800,000 of these driven gears are needed a year, four for each toy quadcopter, to turn a propeller shaft at half the motor's speed, up to 16,200 rpm with 4 mN m at the peak, in dry air. From the top face of the bronze bush that carries the shaft, which is 3 mm across, the 1.5 shaft has a 1.56 knurl between 0.5 and 3.3; the acetal pinion, on an axis 6.0 away, reaches from 0.2 to 3.2 and has 10 teeth of module 0.4, 20° pressure angle and a profile shift of +0.25. A round wall 9.0 across surrounds the gear, the ceiling is at 5.6 over the shaft and about 4 over the teeth, and when an owner presses on a new propeller, about 35 N comes down the shaft and must pass through this gear into the bush.

The ratio gives 20 teeth. PA6 is tough, wears well against acetal and lets a knurl bite into its bore.

The profile shift of -0.25 balances the pinion's, so the centres stay at 6.0. The tip diameter is 8.6, which leaves 0.2 to the wall round it. The teeth are 2.0 wide and start 0.6 above the bush, inside the pinion's width at both ends. Peak torque puts 4 / 4 = 1 N on a tooth.

The hub runs from the bush to 3.5, so it covers the whole knurl. Its bore is 1.47, or 0.09 under the knurl's crests. The hub's foot is 2.8 across, just inside the bush's edge. The 35 N push spreads over about 3.7 mm² there, some 9 MPa.

Teeth, bore and thrust face are formed in one mould half, so that they run true to each other.

The part in FreeCAD (millimetres):

```python
"""Wheel. z = 0 is the foot of its hub, on the upper bush."""

import math
import FreeCAD as App
import Part
from FreeCAD import Vector

RIB_DRAFT = 0.7  # of the hub
MODULE, PINION_TEETH, WHEEL_TEETH = 0.4, 10, 20
SHIFT, DEDENDUM, BACKLASH, PRESSURE_ANGLE = 0.25, 1.4, 0.12, 20  # they mesh with the centres 0.14 off either way
WHEEL_Z, WHEEL_W, WHEEL_HUB_D, WHEEL_HUB_TOP = 18.5, 2.0, 3.4, 21.4
GRIP = 0.03  # the bore is this much under the plain shaft
SHAFT_D = 1.5
BUSH_D = 3
BUSH_L = 2
UPPER_BUSH_Z = 15.9
WHEEL_FOOT = UPPER_BUSH_Z + BUSH_L


def slope(degrees):
    return math.tan(math.radians(degrees))


def stations(first, last, count):
    return [first + (last - first) * k / (count - 1) for k in range(count)]


def peg(d, start, end, draft=RIB_DRAFT):
    """A round boss or core pin that is d across at its free end, and has draft from there back to start."""
    root = d / 2 + slope(draft) * abs(end - start)
    radii = (root, d / 2) if end > start else (d / 2, root)
    return Part.makeCone(*radii, abs(end - start), Vector(0, 0, min(start, end)))


def rod(d, start, end):
    return Part.makeCylinder(d / 2, end - start, Vector(0, 0, start))


def gear_outline(teeth, shift):
    """Involute teeth, one of them on +x; the gears share the backlash as they do the teeth."""
    thinner = BACKLASH * teeth / (PINION_TEETH + WHEEL_TEETH)
    pitch, alpha = MODULE * teeth / 2, math.radians(PRESSURE_ANGLE)
    base, tip, root = pitch * math.cos(alpha), pitch + MODULE * (1 + shift), pitch - MODULE * (DEDENDUM - shift)
    involute = lambda angle: math.tan(angle) - angle
    half = lambda r: (MODULE * (math.pi / 2 + 2 * shift * math.tan(alpha)) - thinner) / (2 * pitch) + involute(alpha) - involute(math.acos(min(base / r, 1)))
    polar = lambda r, angle: Vector(r * math.cos(angle), r * math.sin(angle), 0)
    radii, step = stations(max(base, root), tip, 5), 2 * math.pi / teeth

    def flank(points):
        curve = Part.BSplineCurve()
        curve.interpolate(points)
        return curve

    outline = []
    for at in (k * step for k in range(teeth)):
        if root < base:
            outline.append(Part.LineSegment(polar(root, at - half(base)), polar(base, at - half(base))))
        outline.append(flank([polar(r, at - half(r)) for r in radii]))
        outline.append(Part.Arc(polar(tip, at - half(tip)), polar(tip, at), polar(tip, at + half(tip))))
        outline.append(flank([polar(r, at + half(r)) for r in reversed(radii)]))
        if root < base:
            outline.append(Part.LineSegment(polar(base, at + half(base)), polar(root, at + half(base))))
        outline.append(Part.Arc(polar(root, at + half(radii[0])), polar(root, at + step / 2), polar(root, at + step - half(radii[0]))))
    return Part.Face(Part.Wire([curve.toShape() for curve in outline]))


under, top = WHEEL_Z - WHEEL_FOOT, WHEEL_HUB_TOP - WHEEL_FOOT
wheel = gear_outline(WHEEL_TEETH, -SHIFT).translated(Vector(0, 0, under)).extrude(Vector(0, 0, WHEEL_W))
wheel = wheel.multiFuse([peg(BUSH_D - 0.2, under + 0.5, 0), peg(WHEEL_HUB_D, under + 0.5, top)]).removeSplitter()
wheel = wheel.cut(rod(SHAFT_D - GRIP, 0, top))
# the mouth of the bore at the foot
mouth = [e for e in wheel.Edges if abs(e.CenterOfMass.z) < 0.01 and e.Length < math.pi * SHAFT_D]
wheel = wheel.makeChamfer(0.15, mouth)

result = wheel
Part.show(result)
```
